- Keeps knocks off two hose fittings at the back of an upright hydraulic motor, and gives a hand something to steady the head by.
- Datum: the motor's axis and the underside of its support plate; y to the rear, z up.
- Support plate: 8 mm thick, 138 wide, reaching to y 82.
- Port block: x ±34, z 36 to 70, rear face at y 62. The fittings leave it rearwards at x ±18, z 53, with hexagons of 27 mm that need a spanner.
- Above z 86 the motor is 106 mm across.
- Pull of a hand: 100 N at the top. Nobody hoists by it.
- Paint would be rubbed off; the water is gritty.
- One per machine, 60 a year.

A closed guard would trap mud and block the spanner, so one bent rod frames the fittings. Stainless 304 needs no paint where hands and hoses rub.

The rod is 8 mm and stands at y 68, 2 mm behind the port block. Its legs pass through the plate at x ±40 and are welded there. Above it they swing out to about ±71 at the height of the ports, which makes room for the spanner, and lean in again to a straight bar at z 134. The sloping sides are the better hold, since the motor comes within 12 mm of the bar at its middle.

A 100 N pull at the top, 126 mm above the plate, bends each leg with 6,300 N·mm. Over 50 mm³ that is 125 MPa, below the steel's yield of about 200. All six bends lie in one plane with one radius, 14 mm, so a single former does them.

CAD program (CadQuery, mm):

```python
"""Guard loop. Shields the auger motor's ports and gives a hand hold; the robot is hoisted by the eyes and lugs on its sides.
Drawn in its own plane: y 0 here is y 68 from the motor's axis; x and z are the same."""

import cadquery as cq

LOOP_D = 8
LOOP_R = 14
LOOP_HALF = [(40, 0), (40, 40), (74, 54), (52, 134)]
LOOP_PATH = LOOP_HALF + [(-x, z) for x, z in LOOP_HALF[::-1]]

path = cq.Wire.makePolygon([cq.Vector(x, 0, z) for x, z in LOOP_PATH]).fillet(LOOP_R)

loop = (
    cq.Workplane("XY")
    .center(LOOP_HALF[0][0], 0)
    .circle(LOOP_D / 2)
    .sweep(path)
)

result = loop
```
